- Axial impeller of a pool robot's pump: 15 m³/h wanted at 3,000 rpm, from a motor rated at 0.13 N m.
- Datum: the shaft's axis; height 0 is 1 mm above the seal housing's nose; flow goes up.
- Shaft: 8 mm with one flat, 7 mm across it, ending at height 16. Its end is tapped M4. It turns anticlockwise, seen from above.
- Duct: bore 55 mm up to height 25. Two fixed lugs, opposite each other, begin at height 26. They are 6 mm wide and reach in to 21.5 mm from the axis.
- Water has passed a 180 µm mesh; chlorinated, 5 to 40 °C.
- It must come off from above for cleaning.
- 30,000 a year.

Blades that work under load in water, at this number a year, point to moulded nylon with 30% glass.

A diameter of 53 mm leaves 1 mm to the duct. The four blades rise 9 mm over their width from mid-radius outward, a pitch of about 50 mm. Without slip that moves 2.5 m/s through 2,050 mm², or 18 m³/h, so a sixth may be lost. The root rises only 7 mm. Flow and torque must be measured.

Seen from above, each blade covers 59° of its 90°. They don't overlap, so the mould opens straight, with no slides. Blades are 2.4 mm thick, measured along the axis.

The hub is 14 mm across and 22 high. Its tapered, cored bore has a flat that takes the torque. A 3 mm web rests on the shaft's end, and an M4 screw in a recess above it holds the impeller and comes out from the top. The impeller then lifts out with the two lugs in gaps between its blades, which are over 11 mm wide there.

The part in FreeCAD (millimetres):

```python
"""Impeller."""

import math
import FreeCAD as App
import Part
from FreeCAD import Vector

DRAFT = 0.7
SEAT_DRAFT = 0.6
BOX_Z1 = 147
SHAFT_D = 8
SHAFT_FLAT = 7
IMPELLER_Z, IMPELLER_D, IMPELLER_HUB_H, IMPELLER_BLADES, PUMP_SHAFT = 172, 53, 22, 4, 41
BLADE_RISES = (7, 9, 9)  # from edge to edge of a blade at its root, middle and tip


def outline(points):
    """A closed wire through the points."""
    return Part.makePolygon(points + points[:1])


def oblong(x0, x1, y0, y1, level):
    return outline([Vector(x0, y0, level), Vector(x1, y0, level), Vector(x1, y1, level), Vector(x0, y1, level)])


def tan(degrees):
    return math.tan(math.radians(degrees))


def boss(d, root, tip, draft=DRAFT):
    """A round boss or cored hole between two levels, d across at the tip."""
    height = abs(tip - root)
    wide = d / 2 + height * tan(draft)
    if tip > root:
        return Part.makeCone(wide, d / 2, height, Vector(0, 0, root))
    return Part.makeCone(d / 2, wide, height, Vector(0, 0, tip))


def bore(d, a, b):
    """A plain hole between two levels."""
    return Part.makeCylinder(d / 2, b - a, Vector(0, 0, a))


def keyed_bore(mouth, end, x0, x1):
    """A cored socket for a shaft with flats at x0 and x1."""
    x0, x1, y = x0 - 0.02, x1 + 0.02, SHAFT_D
    by = abs(end - mouth) * tan(SEAT_DRAFT)
    flats = Part.makeLoft([oblong(x0 - by, x1 + by, -y - by, y + by, mouth), oblong(x0, x1, -y, y, end)], True, True)
    return boss(SHAFT_D + 0.04, mouth, end, SEAT_DRAFT).common(flats)


def blade_sections(tip=27):
    """From root to tip: each section's radius, its half chord, and the heights of its underside at both edges."""
    return [(radius, 0.57 * radius, 11.2 + rise / 2, 11.2 - rise / 2) for radius, rise in zip((5.5, 16, tip), BLADE_RISES)]


def under_blade():
    sections = []
    for x, half, high, low in blade_sections(29):
        sections.append(outline([Vector(x, -half - 1.5, -5), Vector(x, half + 0.9, -5), Vector(x, half, low + 1), Vector(x, -half, high + 1)]))
    return Part.makeLoft(sections, True, False)


def make_impeller():
    end = BOX_Z1 + PUMP_SHAFT - IMPELLER_Z
    origin, axis = Vector(0, 0, 0), Vector(0, 0, 1)

    sections = []
    for x, half, high, low in blade_sections():
        sections.append(outline([Vector(x, -half, high), Vector(x, half, low), Vector(x, half, low + 2.4), Vector(x, -half, high + 2.4)]))
    # the half turns keep the seams of the round faces away from the blade
    blade = Part.makeLoft(sections, True, False).common(bore(IMPELLER_D, 0, 25).rotated(origin, axis, 180))

    # under each blade, the hub tapers the other way
    heel = under_blade().common(boss(14.9, IMPELLER_HUB_H, 0).rotated(origin, axis, 180))

    blades = []
    for k in range(IMPELLER_BLADES):
        angle = k * 360 / IMPELLER_BLADES
        blades += [blade.rotated(origin, axis, angle), heel.rotated(origin, axis, angle)]
    impeller = boss(14, 0, IMPELLER_HUB_H).multiFuse(blades).removeSplitter()

    impeller = impeller.cut(keyed_bore(0, end, -SHAFT_D, SHAFT_FLAT - SHAFT_D / 2))
    impeller = impeller.cut(bore(4.5, end, end + 3))
    impeller = impeller.cut(boss(8.6, IMPELLER_HUB_H, end + 3))
    return impeller


result = make_impeller()
Part.show(result)
```
